Each front foot of a period-style chest is made of two boards that meet at a right angle at the corner, and this is one of them. The foot holds the base frame 126 mm above the floor. The frame has a groove in its underside, 8.2 mm wide and 7 deep, whose outer wall is 11.9 mm in from the foot's face. In the corner behind stands a 40 × 40 mm stack of glued blocks that carries the weight. Their grain is level, so they shrink in height with the seasons.

This part gives the foot its scrolled outline and holds it steady when the loaded chest is dragged, at about 170 N sideways at the floor. No end grain should show at the corner. The same part serves at both front corners, so 120 are needed a year.

The boards meet in a mitre, so that no end grain shows. A mitre alone glues poorly, so a slot 4.2 wide and 9 deep runs down it for a plywood spline. It is set toward the inside and ends about 5 mm short of the show face.

It is 20 mm oak with its grain along the wing. That way it shrinks in height as the blocks do, and the scroll's arch, where only about 16 mm of wood is left below the frame, does not have short grain that would snap. The foot is 110 mm wide at the floor and the wing 240 long. Dragged along its length, the wing resists with a couple of 170 × 126 / 240 = 90 N at its ends.

A tongue along the top, 8 thick and 6.5 high at the inner face, locates it in the frame. If it were as high as the groove is deep, glue or a slight error in either cut would hold the shoulder off the frame and leave an open joint at the face. At 6.5 mm it leaves 0.5 mm free above it. The router cuts the scroll, whose tightest curve is 15 mm in radius, so an ordinary cutter passes.

CAD program (CadQuery, mm):

```python
"""Left-hand bracket. Outer face up, with a tongue along the top; mitred and slotted for a spline at the corner."""

import cadquery as cq

FOOT_H = 126
FIT = 0.2
BRACKET_T, FOOT_W, WING = 20, 110, 240
SCROLL = [(FOOT_W, 0, 0), (FOOT_W, 96, 20), (140, 101, 15), (158, 111, 40), (225, 102, 25), (WING, FOOT_H, 0)]  # x, height, radius
TONGUE_T = 8
TONGUE_H = 6.5  # the frame's groove is 7 deep, so that the shoulder closes first
SPLINE_T, SPLINE_DEPTH, SPLINE_IN = 4, 9, 7  # in the front feet's mitres

height = FOOT_H + TONGUE_H
bracket = (
    cq.Workplane("XY")
    .polyline([c[:2] for c in SCROLL] + [(WING, height), (0, height), (0, 0)])
    .close()
    .extrude(BRACKET_T)
)
for x, y, r in SCROLL[1:-1]:
    bracket = bracket.edges(cq.selectors.NearestToPointSelector((x, y, BRACKET_T / 2))).fillet(r)

tongue_rebate = (
    cq.Workplane("XY", origin=(0, FOOT_H, TONGUE_T))
    .box(WING, TONGUE_H, BRACKET_T - TONGUE_T, centered=False)
)
mitre = (
    cq.Workplane("XZ")
    .polyline([(0, 0), (BRACKET_T, 0), (0, BRACKET_T)])
    .close()
    .extrude(-height)
)
spline_slot = (
    cq.Workplane("XY")
    .box(SPLINE_T + FIT, height, 2 * SPLINE_DEPTH)
    .rotate((0, 0, 0), (0, 1, 0), 45)
    .translate((BRACKET_T - SPLINE_IN, height / 2, SPLINE_IN))
)

result = bracket.cut(tongue_rebate).cut(mitre).cut(spline_slot)
```
